Fixed half of a small outrunner motor for a quadcopter: it holds bearings and stator, and bolts to an arm. Heights are from the mounting face, on the motor's axis.
- Two bearings, 4 x 9 x 4 mm: one flush with the mounting face, one with its top at 12.3.
- Stator: bore 11.04, underside at 6, 5.95 high. Its windings hang down to 4.4.
- The rotor's ring, 27.4 mm outside, turns with its lower edge at 4.3.
- M3 screws from below reach 3 mm in: two on a 19 mm circle at 45 and 225 degrees, two on a 16 mm circle at 135 and 315.
- Three leads of 1.7 mm go out side by side along the arm, at 180 degrees.
- The rotor lifts the lower bearing with 15.7 N; the torque is 0.147 N m.
- The windings need cooling air.
- 8,000 a year.

Nearly everything here is concentric, so I turn the base from aluminium 6061-T6 bar and mill only the openings and screw holes.

Both bearing seats are 8.994 mm, a light press, with a 7.8 mm step between them. The lifting rotor pushes the lower bearing up against this step, so thrust never relies on the press fit. The tube is 11 mm outside, which leaves a 1 mm wall round the upper bearing and 0.04 mm for bonding the stator. A 12.6 mm boss sets the stator's height.

The flange is 3.5 mm thick: it takes 3 mm of screw, ends below the windings and clears the turning ring by 0.8 mm. Four rounded windows let air in between the screws. At each window the rim is cut away from below to 2.6 mm, so the leads pass under it, while a 0.9 mm bridge keeps the rim closed. Four equal windows let the base be indexed in quarter turns for milling.

CAD program (build123d, mm):

```python
"""Motor base."""

from functools import cache
from math import cos, radians, sin
from build123d import *

MOTOR_HOLES = [(d / 2 * cos(radians(a)), d / 2 * sin(radians(a))) for d, a in ((19, 45), (16, 135), (19, 225), (16, 315))]  # standard 16 x 19 M3 pattern
BELL_D, FLANGE_T, FLANGE_RIM_R, WIRE_NOTCH = 27.4, 3.5, 12.3, 2.6
VENT_R, VENT_AT, VENT_CORNER = 6, 12.7, 1.5
BOSS_D, TUBE_D, TUBE_TOP, STEP_D = 12.6, 11, 12.3, 7.8
BEARING_D = 9
BEARING_W = 4
BEARING_SEAT = BEARING_D - 0.006  # a light press, M7
STATOR_Z = 6
CHAMFER = 0.3
BASE = (Align.CENTER, Align.CENTER, Align.MIN)


def section(*points):
    """Half section (radius, height) of a round piece."""
    return Face(Wire.make_polygon([(r, 0, z) for r, z in points]))


def vent():
    """One of the four cooling windows between the arms of the motor's base."""
    face = (Face(Wire.make_circle(VENT_R, Plane((VENT_AT, 0, 0)))) & Face(Wire.make_circle(FLANGE_RIM_R, Plane.XY.rotated((0, 0, 180))))).faces()[0]
    return face.fillet_2d(VENT_CORNER, [v for v in face.vertices() if abs(v.Y) > 1])


@cache
def make_motor_base():
    seat, c = BEARING_SEAT / 2, 0.2
    with BuildPart() as base:
        revolve(section((seat + c, 0), (BELL_D / 2 - CHAMFER, 0), (BELL_D / 2, CHAMFER), (BELL_D / 2, FLANGE_T), (BOSS_D / 2, FLANGE_T), (BOSS_D / 2, STATOR_Z),
                        (TUBE_D / 2, STATOR_Z), (TUBE_D / 2, TUBE_TOP - CHAMFER), (TUBE_D / 2 - CHAMFER, TUBE_TOP), (seat + c, TUBE_TOP), (seat, TUBE_TOP - c),
                        (seat, TUBE_TOP - BEARING_W), (STEP_D / 2, TUBE_TOP - BEARING_W), (STEP_D / 2, BEARING_W), (seat, BEARING_W), (seat, c)))
        window = vent()
        with BuildSketch():
            with PolarLocations(0, 4):
                add(window)
        extrude(amount=FLANGE_T, dir=(0, 0, 1), mode=Mode.SUBTRACT)
        with PolarLocations(VENT_AT, 4):  # the leads pass under the rim
            Cylinder(VENT_R, WIRE_NOTCH, align=BASE, mode=Mode.SUBTRACT)
        with Locations(MOTOR_HOLES):
            Hole(1.5)  # M3
    return base.part


result = make_motor_base()
```
